- Needed: 4,000 a year of the wheel body for a robot mower's front caster. A soft tyre is moulded onto it afterwards.
- Datum: wheel's axis and middle plane, in mm.
- Tyre: 70 across and 24 wide when finished, with at least 6 of rubber.
- Bearings: two 626 (6 x 19 x 6), their outer faces flush at 12 to either side of the middle. A spacer 10 across and 12 long sits between their inner rings.
- The fork leaves 30 between its cheeks.
- Load: up to 46 N of weight, and 106 N rearward when the mower meets a kerb.
- Speed: about 136 rpm.
- Mud, grit and wet grass.

The body is PA6 with 30% glass, injection moulded in a mould that parts at the middle plane. Weight and kerb push combine to 116 N, or 58 N a bearing, so thin walls do.

A 3 mm web joins the hub to the rim. Both sides are open, which keeps most walls near 2 to 3 mm; only the middle of the hub is thicker, about 4 mm. The rim is 56 mm across, which leaves 7 mm for the tyre. It falls by 0.4 mm in radius toward each edge: that is the draft, and it also gives the tyre a crown to hold on to.

Moulded seats would carry draft and shrinkage, so the two bearing seats are bored afterwards to 18.94 mm, a press fit on 19. Each is 6 mm deep and ends at the middle land, whose 16.5 mm bore clears the spacer. The gate sits on the rim, where the tyre will cover its scar.

The model, in FreeCAD:

```python
"""Caster wheel."""

import FreeCAD as App
import Part
from FreeCAD import Vector

ROOT_R = 1.4  # where two moulded walls meet
CASTER_WIDE = 24
CASTER_RIM = 28
CASTER_SEAT = 18.94  # for 626 bearings, 19 across


def turned(*profile):
    """A profile of (radius, z) points, revolved about z; a third number rounds that corner."""
    points = [Vector(r, 0, z) for r, z, *_ in profile]
    section = Part.Face(Part.makePolygon(points + points[:1]))
    solid = section.revolve(Vector(0, 0, 0), Vector(0, 0, 1), 360)
    for r, z, radius in (point for point in profile if len(point) > 2):
        corner = [
            e for e in solid.Edges
            if isinstance(e.Curve, Part.Circle)
            and abs(e.Curve.Radius - r) < 1e-4
            and abs(e.Curve.Center.z - z) < 1e-4
        ]
        solid = solid.makeFillet(radius, corner)
    return solid


def caster_wheel(moulded):
    """For two 626 bearings (6 x 19 x 6), which the axle's spacers hold against the middle land. As moulded, their seats have stock and draft."""
    half, seat = CASTER_WIDE / 2, CASTER_SEAT / 2
    bore = [(seat - 0.35, half - 6), (seat - 0.25, half)] if moulded else [(seat, half - 6), (seat, half - 0.5), (seat + 0.4, half)]
    side = [
        (8.2, 0),
        (8.3, half - 6),
        *bore,
        (12.2, half),
        (12.4, 1.5, ROOT_R),
        (CASTER_RIM - 2.8, 1.5, ROOT_R),
        (CASTER_RIM - 2.6, half),
        (CASTER_RIM - 0.4, half),
        (CASTER_RIM, 0),
    ]
    return turned(*side, *[(r, -z, *rounded) for r, z, *rounded in reversed(side[1:-1])])


result = caster_wheel(moulded=False)
Part.show(result)
```
